The car-shaped canopy of a toy quadcopter has four window openings that need dark, glossy panes, 50,000 sets a year. With the datum on the canopy's base plane, midway between the rotors and nose to −y, the openings are a windscreen (y −12.8 to 0.7, 26 mm wide), a rear window (y 26.2 to 34.4, 24 mm wide) and one on each side (x 15.8 to 19.9, y −4.5 to 20.6), in a 1.1 mm wall whose crown is 12.3 high at y −7, 15.3 at y 9 and 12.2 at y 27. The windscreen and the rear window lie in a raised panel, where the outside stands 0.35 mm higher and the wall is 1.45 mm thick. Under the roof the panes must clear a moving button flange, 10.2 mm across at (0, 7), and screw bosses 4 mm across at (±22.5, ±25); they carry no load beyond a fingertip.

Four loose panes would mean four pieces to place and glue, so I join them by a web that lies under the canopy's skin. It is one polycarbonate moulding from a polished mould, smoked to hide the inside.

The web is 1 mm thick and follows the canopy's inner face with 0.05 mm for cement. From it the panes rise into their openings with 0.15 mm of play all round, and stop below the outer surface, by 0.25 mm at the sides and 0.6 mm at the front and rear. That gives each window a stepped edge and hides small errors of height. The panes' sides are vertical, so the mould needs no slides.

Under the roof nothing shows, and a hole of 26 × 21 mm saves material. A round cut of 10.8 mm lets the button's flange move. The web's rear corners are cut off obliquely, which clears the two rear bosses, and its front edge ends well behind the front pair.

The part in CadQuery (millimetres):

```python
"""Glazing."""

import cadquery as cq

WALL = 1.1
CANOPY_CLEAR = 20  # a height that clears the roof
CAR = [  # y, half width, height of the centre line, then x and z of the roof's edge, the belt and the shoulder
    (-50, 14, -0.4, 6, -0.6, 9.5, -1.4, 12, -2.6),
    (-47.5, 17, 2, 7.5, 1.8, 12, 1.2, 15.2, -0.8),
    (-44, 19.3, 4.1, 9.5, 3.8, 14.2, 3.8, 18.2, 0.6),
    (-40, 20.8, 5.5, 11.5, 5.1, 16.2, 6.1, 20.2, 1.9),
    (-36, 22.6, 6.5, 13.3, 6, 18.3, 7.4, 22.1, 3.3),
    (-31, 24.6, 7.5, 14.5, 6.9, 20.2, 8.1, 24, 5),
    (-24, 25.3, 8.5, 15.5, 7.8, 20.6, 8.3, 24.4, 6),
    (-14, 25.3, 9.3, 15.5, 8.8, 20.7, 8.3, 24.4, 6.2),
    (-7, 25.3, 12.3, 15.2, 11.7, 20.5, 8.3, 24.4, 6.3),
    (1, 25.3, 14.9, 15, 14.4, 20.5, 8.5, 24.4, 6.5),
    (9, 25.3, 15.3, 15, 14.8, 20.7, 8.8, 24.4, 7),
    (18, 25.3, 14.4, 14.8, 13.8, 20.7, 9, 24.4, 7.5),
    (27, 25.2, 12.2, 14.3, 11.5, 20.3, 9, 24.3, 7.5),
    (35, 23.2, 9.8, 13.5, 9.2, 18.5, 8.7, 22.4, 7.2),
    (42, 20, 8.8, 11.5, 8.4, 16, 7.9, 19.2, 6.3),
    (49, 16.5, 6.8, 9, 6.4, 13, 5.6, 15.6, 4),
]
SKIRT_Z = -7  # the lofts run on below the canopy's base plane, z = 0, and are trimmed there
WINDSCREEN = [(13.1, -11.8), (0, -12.8), (12.4, 0.3), (0, 0.7)]  # front corner and middle, rear corner and middle
REAR_WINDOW = [(12, 26.2), (0, 27.2), (11.6, 32.4), (0, 34.4)]
SIDE_WINDOW = [(18.7, -4.5), (16.2, 5), (16.6, 20.6), (18.6, 20.6), (19.9, 8)]  # tip, top, two rear corners, bottom
PANE_SINK, PANE_PLAY, GLAZING_T, CEMENT = 0.25, 0.15, 1, 0.05
GLAZING = [(15, -15), (21.3, -6.5), (21.3, 22.5), (13.5, 36.2)]  # one half
GLAZING_HOLE_Y, GLAZING_HOLE = 13.5, (26, 21)  # under the roof
BUTTON_Y = 7
BUTTON_FLANGE_D = 10.2


def both_sides(half):
    """A closed outline from its +x half."""
    return [*half, *((-x, y) for x, y in reversed(half))]


def evenly(rows, count):
    """Rows at even steps, on curves that pass through the given ones and never overshoot them."""
    at = [row[0] for row in rows]
    rates = [[(v - u) / (b[0] - a[0]) for u, v in zip(a, b)] for a, b in zip(rows, rows[1:])]
    slopes = [rates[0], *([2 * p * q / (p + q) if p * q > 0 else 0 for p, q in zip(a, b)] for a, b in zip(rates, rates[1:])), rates[-1]]
    out = []
    for i in range(count):
        s = at[0] + (at[-1] - at[0]) * i / (count - 1)
        k = min(sum(y <= s for y in at), len(rows) - 1) - 1
        h = at[k + 1] - at[k]
        t = (s - at[k]) / h
        out.append([(1 + 2 * t) * (1 - t) ** 2 * a + t * (1 - t) ** 2 * h * p + t * t * (3 - 2 * t) * b + t * t * (t - 1) * h * q
                    for a, b, p, q in zip(rows[k], rows[k + 1], slopes[k], slopes[k + 1])])
    return out


def arch(row):
    """Points of one section, from skirt to skirt, with its corners rounded."""
    y, width, height, *corners = row
    half = [*zip(corners[::2], corners[1::2]), (width, SKIRT_Z)]
    points = [cq.Vector(x, y, z) for x, z in [*((-x, z) for x, z in reversed(half)), (0, height), *half]]
    for cut in (0.2, 0.27):
        points = [points[0], *[a + (b - a) * t for a, b in zip(points, points[1:]) for t in (cut, 1 - cut)][1:-1], points[-1]]
    return points


def sculpted(rows, count, depth):
    """A solid lofted along Y through the rows, its surface lying depth under theirs."""
    grid = [arch(row) for row in evenly(rows, count)]
    middle = grid[count // 2]
    run = [0.0]
    for a, b in zip(middle, middle[1:]):
        run.append(run[-1] + (b - a).Length)
    sections = []
    for i, line in enumerate(grid):
        points = []
        for j, p in enumerate(line):
            if j == 0:
                over = (line[1] - p).normalized()
            elif j == len(line) - 1:
                over = (p - line[j - 1]).normalized()
            else:
                before, after = p - line[j - 1], line[j + 1] - p
                over = before.normalized() * (1 / before.Length) + after.normalized() * (1 / after.Length)
            along = grid[min(i + 1, count - 1)][j] - grid[max(i - 1, 0)][j]
            q = p - over.cross(along).normalized() * depth
            points.append(cq.Vector(q.x, p.y if i in (0, count - 1) else q.y, q.z))
        sections.append(cq.Wire.assembleEdges([
            cq.Edge.makeSpline(points, parameters=run),
            cq.Edge.makeLine(points[-1], points[0]),
        ]))
    return cq.Solid.makeLoft(sections)


def car(depth):
    return cq.Workplane(obj=sculpted(CAR, 34, depth))


def pane(outline, shrink):
    """An upright prism on a window's outline, with its corners rounded."""
    return outline.offset2D(-shrink).extrude(CANOPY_CLEAR - 1).edges("|Z").fillet(0.5 - shrink)


def windows(shrink):
    """The four windows, seen from above."""
    screens = []
    for (x0, y0), front, (x1, y1), rear in (WINDSCREEN, REAR_WINDOW):
        outline = (
            cq.Workplane("XY", origin=(0, 0, 1))
            .moveTo(-x0, y0)
            .threePointArc(front, (x0, y0))
            .lineTo(x1, y1)
            .threePointArc(rear, (-x1, y1))
            .close()
        )
        screens.append(pane(outline, shrink))
    tip, top, upper, lower, bottom = SIDE_WINDOW
    outline = (
        cq.Workplane("XY", origin=(0, 0, 1))
        .moveTo(tip[0] + 0.6, tip[1])
        .threePointArc(bottom, lower)
        .lineTo(*upper)
        .threePointArc(top, (tip[0] - 0.6, tip[1]))
        .close()
    )
    side = pane(outline, shrink)
    return [*screens, side, side.mirror("YZ")]


GLAZING_DEPTH = WALL + CEMENT + GLAZING_T


def glazing_skin():
    hole = (
        cq.Workplane("XY", origin=(0, GLAZING_HOLE_Y, 0))
        .rect(*GLAZING_HOLE)
        .extrude(CANOPY_CLEAR)
        .edges("|Z")
        .fillet(2)
    )
    plan = (
        cq.Workplane("XY")
        .polyline(both_sides(GLAZING))
        .close()
        .extrude(CANOPY_CLEAR)
        .edges("|Z")
        .fillet(2)
        .cut(hole)
    )
    skin = car(WALL + CEMENT).intersect(plan)
    outside = car(PANE_SINK)
    for window in windows(PANE_PLAY):
        skin = skin.union(outside.intersect(window))
    button = (
        cq.Workplane("XY", origin=(0, BUTTON_Y, 1))
        .circle((BUTTON_FLANGE_D + 0.6) / 2)
        .extrude(CANOPY_CLEAR - 1)
    )
    return skin.cut(button)


result = glazing_skin().cut(car(GLAZING_DEPTH))
```
